In each drive of a five-digit hand exoskeleton, 5,000 a year, one gear on a fixed 3 mm pin takes torque from a bevel wheel through a slip clutch and drives an output wheel of 40 teeth, module 0.5, 20°, profile shift −0.3, at 13 mm centres and 3.33 times slower. With the output wheel's middle plane as datum, that wheel reaches 1.4 mm to each side, and the case leaves room from 1.45 mm above to 7.2 mm below. The clutch parts thread on from below: a 0.2 mm bronze washer, the bevel wheel's 1 mm web with a 5.1 mm bore, another washer, a thrust washer 0.38 mm thick that must not turn on the gear, three disc springs of 10 × 5.2 mm, 0.49 mm high when pressed, and an M5 × 0.5 nut 1.5 mm thick. The springs press with 200 N, and the clutch slips at 0.21 N m.

Twelve teeth give the ratio at 13 mm centres. So few would be undercut at 20°, so the profile is shifted by +0.3. This also leaves 1 mm of steel between tooth root and bore, under a tooth force of 0.21 N m / 3 mm = 70 N.

Below the teeth a 10 mm flange, 0.6 mm thick, is the clutch's first friction face. It lies under the output wheel with 0.2 mm between them. The 5 mm hub takes the stack, which is 4.75 mm high, and ends 0.2 mm beyond the nut. Two flats, 4.4 mm apart, key the thrust washer, so that slipping can't unscrew the nut.

The whole gear is 8.55 mm long and floats 0.1 mm in the case.

Teeth and flats are metal injection moulded in 42CrMo4. Hub, friction face and thread are turned, the piece is hardened, and then the bore is ground to 3.06 mm and the friction face square to it, since it rubs on bronze.

The model, in OpenSCAD:

```openscad
// Idler pinion.

$fn = 96;
eps = 0.01;

MODULE = 0.5;
PRESSURE = 20;
SHIFT = 0.3;
BACKLASH = 0.08;
PINION_TEETH = 12;
WHEEL_T = 2.8;
FLANGE_D = 10;
FLANGE_Z = [-2.2, -1.6];
FLANGE_CHAMFER = 0.2;
CLUTCH_HUB_D = 5;
LINING_T = 0.2;
WEB_T = 1;
HUB_FLATS = 4.4;
WEB_Z = [FLANGE_Z[0] - LINING_T - WEB_T, FLANGE_Z[0] - LINING_T];
HUB_END_Z = -7.15;
AXLE_D = 3;
AXLE_PLAY = 0.06;
LEAD_IN = 0.3;
ARC_STEPS = 12;

function polar(r, angle) = r * [cos(angle), sin(angle)];

function degrees(radians) = radians * 180 / PI;

// Centre of the circle through three points.
function centre(a, b, c) =
    let (u = b - a, v = c - a)
    a + [v.y * (u * u) - u.y * (v * v), u.x * (v * v) - v.x * (u * u)] / (2 * cross(u, v));

// Points of the arc from a through b to c.
function arc(a, b, c) =
    let (o = centre(a, b, c), p = a - o, q = c - o,
         start = atan2(p.y, p.x), sweep = atan2(cross(p, q), p * q))
    [for (i = [0 : ARC_STEPS]) o + polar(norm(p), start + sweep * i / ARC_STEPS)];

// Radius and half tooth angle at the root, and at three points of the involute.
function flank(teeth, shift) =
    let (pitch = MODULE * teeth / 2,
         base = pitch * cos(PRESSURE),
         root = pitch - MODULE * (1.25 - shift),
         tip = pitch + MODULE * (1 + shift),
         half = degrees((MODULE * (PI / 2 + 2 * shift * tan(PRESSURE)) - BACKLASH / 2) / (2 * pitch)
                        + tan(PRESSURE)) - PRESSURE,
         start = max(base, root + 0.1),
         points = [for (r = [start, (start + tip) / 2, tip])
             let (a = acos(min(1, base / r))) [r, half - degrees(tan(a)) + a]])
    concat([[root, points[0][1] + degrees(0.04 / root)]], points);

// The outline of a gear from one flank; a tooth stands on +x.
module toothed(teeth, side) {
    step = 360 / teeth;
    polygon([for (k = [0 : teeth - 1])
        let (up = [for (p = side) polar(p[0], k * step - p[1])],
             down = [for (p = side) polar(p[0], k * step + p[1])])
        each concat([up[0]], arc(up[1], up[2], up[3]),
                    arc(down[3], down[2], down[1]), [down[0]])]);
}

// From its mouth at z0, which has a lead-in, down to z1.
module axle_bore(z0, z1) {
    r = (AXLE_D + AXLE_PLAY) / 2;
    rotate_extrude()
        polygon([[0, z1], [r, z1], [r, z0 - LEAD_IN],
                 [r + LEAD_IN + eps, z0 + eps], [0, z0 + eps]]);
}

// Flange and clutch hub, with the friction face of the slip clutch.
module flanged_hub() {
    hub_r = CLUTCH_HUB_D / 2;
    flange_r = FLANGE_D / 2;
    rotate_extrude()
        polygon([
            [0, HUB_END_Z],
            [hub_r - LEAD_IN, HUB_END_Z],
            [hub_r, HUB_END_Z + LEAD_IN],
            [hub_r, FLANGE_Z[0]],
            [flange_r, FLANGE_Z[0]],
            [flange_r, FLANGE_Z[1] - FLANGE_CHAMFER],
            [flange_r - FLANGE_CHAMFER, FLANGE_Z[1]],
            [0, FLANGE_Z[1]]
        ]);
}

module hub_flats() {
    for (s = [0, 1])
        mirror([0, s, 0])
            translate([-CLUTCH_HUB_D / 2, HUB_FLATS / 2, HUB_END_Z - 1])
                cube([CLUTCH_HUB_D, 2, WEB_Z[0] - HUB_END_Z + 1]);
}

module pinion() {
    difference() {
        union() {
            translate([0, 0, FLANGE_Z[1] - eps])
                linear_extrude(WHEEL_T / 2 - FLANGE_Z[1] + eps)
                    toothed(PINION_TEETH, flank(PINION_TEETH, SHIFT));
            flanged_hub();
        }
        hub_flats();
        axle_bore(WHEEL_T / 2, HUB_END_Z - 1);
    }
}

pinion();
```
